Background: a gripper's piston carries a ring magnet for position switches. A washer is wanted to keep the magnet in place, between the piston and the rod.
- The piston's hub is 17.8 mm across, and 17.2 mm at its chamfered end. Round it lies the magnet, 28 x 18 x 4 mm, in a space 4.2 mm high, glued.
- On the other side the rod's shoulder, about 11 mm across, bears on the washer. Its 8.46 mm spigot passes through into the piston, and one M6 screw, tightened to 4 Nm, clamps all three. An O-ring seals the spigot in a recess in the hub's end, 10.6 mm across at its mouth, which the washer covers.
- A 24 mm rubber ring rests on the rod's side and takes the end-of-stroke blow, 804 N on its area outside 14.6 mm.
- The cylinder's bore is 32 mm, and the washer must not touch it.
- The magnet's field has to reach switches outside the cylinder.
- 800 a year.

Steel would draw the magnet's field in, so the washer is 6061-T6, turned, parted off and faced to thickness.

At 31 mm it covers the whole magnet and stays 0.5 mm clear of the bore. The 8.5 mm hole centres it on the spigot. Because the magnet is 0.2 mm lower than its space, the clamping force passes from shoulder to hub through metal, and the brittle ring carries none of it. The shoulder lies mostly over the O-ring's recess, so the washer carries that force across to the hub: 4 Nm on the M6 screw gives about 3.3 kN, and at most 50 MPa of shear round the recess's mouth, which the alloy bears.

The rubber ring reaches past the hub, so the washer's rim bends. About 620 N acts out there, some 1.8 mm from the hub's edge. At 2 mm thick that makes about 31 MPa, which the alloy carries easily. The edges on the rod's side are chamfered 0.3 mm.

The part in build123d (millimetres):

```python
"""Magnet washer."""

from build123d import *

LEAD = 0.3  # chamfer of the rim and the hole on the rod's side, which is up
WASHER_D, WASHER_T = 31, 2
SPIGOT_D = 8.5
UP = (Align.CENTER, Align.CENTER, Align.MIN)

with BuildPart() as washer:
    Cylinder(WASHER_D / 2, WASHER_T, align=UP)
    Hole(SPIGOT_D / 2)
    chamfer(washer.edges().filter_by(GeomType.CIRCLE).group_by(Axis.Z)[-1], LEAD)

result = washer.part
```
